The foot fixes a signal tower to a machine panel and carries its pole. Heights count from the foot's underside. The pole, a tube 25 mm outside and 19 mm inside, stands on the axis with its end at 4 mm, and a 19 × 1.5 O-ring must seal under that end. An insulating tube, 18 mm outside and 16 mm inside, stands within the pole, also from 4 mm. A cable of up to 10 mm passes up the middle.

Underneath lies a flat rubber gasket, 70 mm across and 1 mm thick, with a 35 mm opening. Four M4 screws on a 54 mm circle go through it into the panel, and water at the screws must not reach the cable opening. A passing push of 100 N can act 329 mm up, from any side. Conditions are IP66 and -30 to +60 °C; 20,000 are needed a year.

The push tips the foot with 100 N × 329 mm = 33 N·m. If it pivots on its edge, the furthest screw sees about 320 N, so each screw has a boss that reaches down to the gasket and a flat 9.5 mm seat.

I mould it in black PC with a straight pull. It is hollow underneath, with eight radial ribs, which keeps most walls between 1.5 and 3 mm.

The pole's socket is 21.5 mm deep. Its radial gap grows from 0.15 mm to 0.35 mm at the mouth, for draft and adhesive. The pole lands on a hard shoulder outside a groove 1.2 mm deep, so the 1.5 mm O-ring is squeezed by 20% however hard the pole is pressed in.

A ring 1.6 mm wide and 39 mm in mean diameter presses on the gasket between its opening and the screws. The cable hole is 15 mm, which leaves the cable free.

The model, in FreeCAD:

```python
"""Foot."""

import math

import FreeCAD as App
import Part
from FreeCAD import Vector

WALL = 2.5
POLE_D = 25
POLE_Z = 4
SOCKET_R = POLE_D / 2 + 0.15  # leaves a line of polyurethane adhesive
GLAND_IN, GLAND_OUT = 9.4, 11.4  # the O-ring lies between these radii, and the pole's end lands outside them
SQUEEZED = 1.2
FOOT_HOLE_R = 7.5
FOOT_R, FOOT_RIM_H, FOOT_CONE_H, FOOT_H, FOOT_NECK_R = 35, 9.5, 16, 25.5, 15.7
BOLT_R, BOLT_D, SEAT_D, SEAT_Z = 27, 4.5, 9.5, 12  # four M4 screws on a 54 mm circle
SEAL_RING_R, RIB_T = 19.5, 1.6  # under the foot

ORIGIN, Z_AXIS = Vector(0, 0, 0), Vector(0, 0, 1)


def turned(*corners):
    """A body of revolution from its corners: (r, z), or (r, z, fillet radius)."""
    points = [Vector(c[0], 0, c[1]) for c in corners]
    starts, ends, arcs = list(points), list(points), {}
    for i, corner in enumerate(corners):
        if len(corner) == 3:
            point, radius = points[i], corner[2]
            back = (points[i - 1] - point).normalize()
            ahead = (points[(i + 1) % len(points)] - point).normalize()
            half = back.getAngle(ahead) / 2
            starts[i] = point + back * (radius / math.tan(half))
            ends[i] = point + ahead * (radius / math.tan(half))
            middle = point + (back + ahead).normalize() * (radius / math.sin(half) - radius)
            arcs[i] = Part.Arc(starts[i], middle, ends[i]).toShape()
    edges = []
    for i in range(len(points)):
        edges.append(Part.LineSegment(ends[i - 1], starts[i]).toShape())
        if i in arcs:
            edges.append(arcs[i])
    return Part.Face(Part.Wire(edges)).revolve(ORIGIN, Z_AXIS, 360)


def at_bolts(body):
    """The body at each of the four screws"""
    body = body.translated(Vector(BOLT_R, 0, 0))
    return [body.rotated(ORIGIN, Z_AXIS, angle) for angle in (45, 135, 225, 315)]


def foot_hollow():
    """The pockets under the foot, between socket, sealing ring, ribs and screw bosses"""
    sleeve = SOCKET_R + 1.9
    hollow = turned((sleeve, 0), (FOOT_R - WALL, 0), (FOOT_R - WALL - 0.3, FOOT_RIM_H - 2.2, 1), (sleeve + 3.5, FOOT_CONE_H - 3.7, 5), (sleeve + 1.5, FOOT_CONE_H), (sleeve + 0.2, FOOT_CONE_H))
    hollow = hollow.cut(turned((SEAL_RING_R - 0.8, 0), (SEAL_RING_R + 0.8, 0), (SEAL_RING_R + 1.2, FOOT_H), (SEAL_RING_R - 1.2, FOOT_H)))
    top = RIB_T / 2
    bottom = top - FOOT_CONE_H * math.tan(math.radians(0.6))
    section = [(-bottom, 0), (bottom, 0), (top, FOOT_CONE_H), (-top, FOOT_CONE_H), (-bottom, 0)]
    outline = Part.makePolygon([Vector(-FOOT_R, y, z) for y, z in section])
    rib = Part.Face(outline).extrude(Vector(2 * FOOT_R, 0, 0))
    for angle in (0, 45, 90, 135):
        hollow = hollow.cut(rib.rotated(ORIGIN, Z_AXIS, angle))
    boss = turned((0, 0), (BOLT_D / 2 + 1.7, 0), (BOLT_D / 2 + 2.2, FOOT_CONE_H), (0, FOOT_CONE_H))
    return hollow.cut(at_bolts(boss))


groove = POLE_Z - SQUEEZED
foot = turned((FOOT_HOLE_R, 0), (FOOT_R, 0), (FOOT_R - 0.6, FOOT_RIM_H, 2), (FOOT_NECK_R + 0.3, FOOT_CONE_H, 7), (FOOT_NECK_R, FOOT_H, 2),
              (SOCKET_R + 0.2, FOOT_H), (SOCKET_R, POLE_Z), (GLAND_OUT, POLE_Z), (GLAND_OUT, groove), (GLAND_IN, groove), (GLAND_IN, POLE_Z), (FOOT_HOLE_R + 0.1, POLE_Z))
# screw seats, half raised and half sunk in the slope
seat = turned((0, SEAT_Z - 3), (SEAT_D / 2 + 0.2, SEAT_Z - 3), (SEAT_D / 2, SEAT_Z), (0, SEAT_Z))
seat = seat.rotated(ORIGIN, Z_AXIS, 180)  # its seam edge is buried in the slope
screw = turned((0, 0), (BOLT_D / 2 + 0.12, 0), (BOLT_D / 2, SEAT_Z), (SEAT_D / 2, SEAT_Z), (SEAT_D / 2 + 0.2, FOOT_CONE_H), (0, FOOT_CONE_H))
foot = foot.fuse(at_bolts(seat)).cut(at_bolts(screw))

result = foot.cut(foot_hollow()).removeSplitter()
Part.show(result)
```
